- Keeps a drive wheel's spray and stones off the battery and wiring inside a robot's body.
- Datum: the wheel axis at the outer face of the bracket that holds the guard. Widths run outward from that face.
- Wheel: 250 mm across, 70 to 130 mm out. It leaves downward for service, while the guard stays.
- Bracket: M5 threads 80 mm ahead of and behind the axis, 28 mm above it.
- A drive plate on the same face, 124 mm wide and reaching 38 mm above the axis, also leaves downward.
- Ahead, 17 mm above the axis: a lamp 141 mm away over the whole width, and a stud end 135 mm away, from 115 mm out.
- Behind: a post 140 mm from the axis, from 128 mm out, with a 3 mm tab on its near face from 130 mm out, up to 35 mm above the axis.
- Sun, water, grit; no load but flung stones.
- 40 a year.

Since wheel and drive plate drop out below, the guard can only be the upper half of a drum. Its inside radius is 137 mm, which leaves 12 mm round the tread for mud and small stones. It reaches 131 mm out, 1 mm past the tyre.

At full width the drum would foul the stud in front and the tab behind. Up to 65 mm above the axis I therefore cut it back to 114 mm. The price is 16 mm of tread left uncovered low down at both ends.

The back wall lies on the bracket and has two 5.5 mm screw holes. A cut-out, 127 mm wide and up to 39.5 mm above the axis, passes the drive plate with 1.5 mm to spare.

Walls of 2.5 mm are enough for a part that carries nothing. ASA stands sunlight. Printed on its back wall, the drum rises straight up and needs no supports, and forty a year would not pay for a mould.

CAD program (CadQuery, mm):

```python
"""Wheel guard. Half a drum over the wheel; its back wall, on z = 0, is screwed to the bracket and lets the drive plate pass. The wheel's axis is z, which points outward, and y is up."""

import cadquery as cq

CLEAR = {3: 3.4, 4: 4.5, 5: 5.5, 6: 6.6, 8: 9}  # clearance holes, ISO 273 medium
DRIVE_PLATE = (62, 38)
DRIVE_PLATE_R = 3
GUARD_R, GUARD_WALL, GUARD_W, GUARD_SCREWS = 137, 2.5, 131, [(-80, 28), (80, 28)]  # inside radius, wall, width, and the screws' places
GUARD_NOTCH = (65, 114)  # up to this height the drum ends at this width, to clear the stud in front and the tab behind

drum = (
    cq.Workplane("XY")
    .circle(GUARD_R + GUARD_WALL)
    .extrude(GUARD_W)
    .faces(">Z")
    .workplane()
    .circle(GUARD_R)
    .cutBlind(-(GUARD_W - GUARD_WALL))
)

opening = (
    cq.Workplane("XY")
    .rect(*[2 * (reach + 1.5) for reach in DRIVE_PLATE])
    .extrude(GUARD_WALL)
    .edges("|Z")
    .fillet(DRIVE_PLATE_R)
)
screws = cq.Workplane("XY").pushPoints(GUARD_SCREWS).circle(CLEAR[5] / 2).extrude(GUARD_WALL)
notch = (
    cq.Workplane("XY", origin=(0, 0, GUARD_NOTCH[1]))
    .rect(4 * GUARD_R, 2 * GUARD_NOTCH[0])
    .extrude(GUARD_W - GUARD_NOTCH[1])
)
upper_half = cq.Workplane("XY").box(4 * GUARD_R, 2 * GUARD_R, GUARD_W, centered=(True, False, False))

result = drum.cut(opening).cut(screws).cut(notch).intersect(upper_half)
```
